A small gear motor closes a robot's gripper through one pair of spur gears, and you're doing the one on the motor.

It meshes with a 68-tooth gear, module 1, 20°, at a centre distance of 56 mm. That gear's teeth are 8 mm wide and start 8 mm ahead of the bulkhead's front face. The motor's shaft is Ø8 with a 2 mm key and ends 16 mm ahead of the same face. The room round it is Ø50, but the motor's four M3 screws have their heads in it: Ø5.5 and 3 mm high, on the bulkhead's front face, on a 28 mm circle round the shaft. Nothing else keeps the gear from creeping along the shaft.

The motor gives 3 N m at 60 rpm, with peaks of 5.6 N m when the fingers close on something hard. It runs in grease that is seldom renewed, and turns both ways. 40 a year.

The centre distance and the mating gear leave 2 × 56 − 68 = 44 teeth. That makes the gear Ø46, 2 mm clear of its room, and the teeth are 8 mm wide like their partner's.

Bending is harmless: 5.6 / 0.022 = 255 N on a tooth is about 80 MPa. Wear decides. At that peak the flanks press with roughly 520 MPa, close to what unhardened steel stands for long, and the grease is old. So it is 16MnCr5, turned and hobbed, then case-hardened, with the bore ground afterwards to true it up.

A Ø20 hub fills the space behind the teeth, 1.25 mm clear of the motor's screw heads, which leave it 28 − 5.5 = 22.5 mm, and stops 0.5 mm short of the bulkhead. It lengthens the hold on the shaft to 15.5 mm and gives an M4 set screw 6 mm of thread. The screw keeps the gear from creeping. It sits a quarter turn from the 2 mm keyway, which carries the torque. A 0.6 mm radius eases the step between hub and teeth.

CAD program (CadQuery, mm):

```python
"""Motor gear. z runs forward along the motor's shaft; the bulkhead's front face is at z = 280."""

from math import acos, cos, degrees, pi, radians, sin, tan
import cadquery as cq

BULKHEAD_FRONT = (262, 280)
GEAR_MODULE = 1
GEAR_TEETH = (44, 68)
GEAR_FACE = (288, 296)


def polar(radius, angle):
    return radius * cos(radians(angle)), radius * sin(radians(angle))


KEY_DEPTH = {2: (1.2, 1), 3: (1.8, 1.4), 5: (3, 2.3), 6: (3.5, 2.8), 8: (4, 3.3)}  # DIN 6885: in the shaft, in the hub


def keyway(d, width, z0, z1):
    return cq.Workplane("XY", origin=(0, 0, z0)).box(
        d / 2 + KEY_DEPTH[width][1], width, z1 - z0, centered=(False, True, False)
    )


def spur_gear(teeth, z0, z1):
    """Involute teeth, 20 degrees, with 0.1 of backlash between two gears."""
    r, m = teeth * GEAR_MODULE / 2, GEAR_MODULE
    base, involute = r * cos(radians(20)), lambda a: tan(a) - a
    half = lambda q: degrees((pi * m / 2 - 0.05) / 2 / r + involute(radians(20)) - involute(acos(base / q)))
    radii = (r - 1.25 * m, r, r + m)
    profile = cq.Workplane("XY", origin=(0, 0, z0)).moveTo(*polar(radii[0], -half(radii[0])))
    for k in range(teeth):
        rise, fall = ([polar(q, 360 * k / teeth + s * half(q)) for q in radii] for s in (-1, 1))
        if k > 0:
            profile = profile.lineTo(*rise[0])
        profile = (
            profile.threePointArc(rise[1], rise[2])
            .lineTo(*fall[2])
            .threePointArc(fall[1], fall[0])
        )
    return profile.close().extrude(z1 - z0)


GEAR_HUB = BULKHEAD_FRONT[1] + 0.5
GEAR_SET_SCREW = (0, 10, GEAR_HUB + 4)


def hubbed_gear(teeth, hub, z):
    return (
        cq.Workplane("XY", origin=(0, 0, z))
        .circle(hub / 2)
        .extrude(GEAR_FACE[0] - z)
        .union(spur_gear(teeth, *GEAR_FACE))
        .edges(cq.selectors.NearestToPointSelector((0, 0, GEAR_FACE[0])))
        .fillet(0.6)
    )


set_screw = cq.Workplane("XZ", origin=GEAR_SET_SCREW).circle(4 / 2).extrude(10)

gear = (
    hubbed_gear(GEAR_TEETH[0], 20, GEAR_HUB)
    .faces(">Z")
    .workplane(origin=(0, 0, 0))
    .hole(8)
    .cut(keyway(8, 2, GEAR_HUB, GEAR_FACE[1]))
    .cut(set_screw)
)

result = gear
```
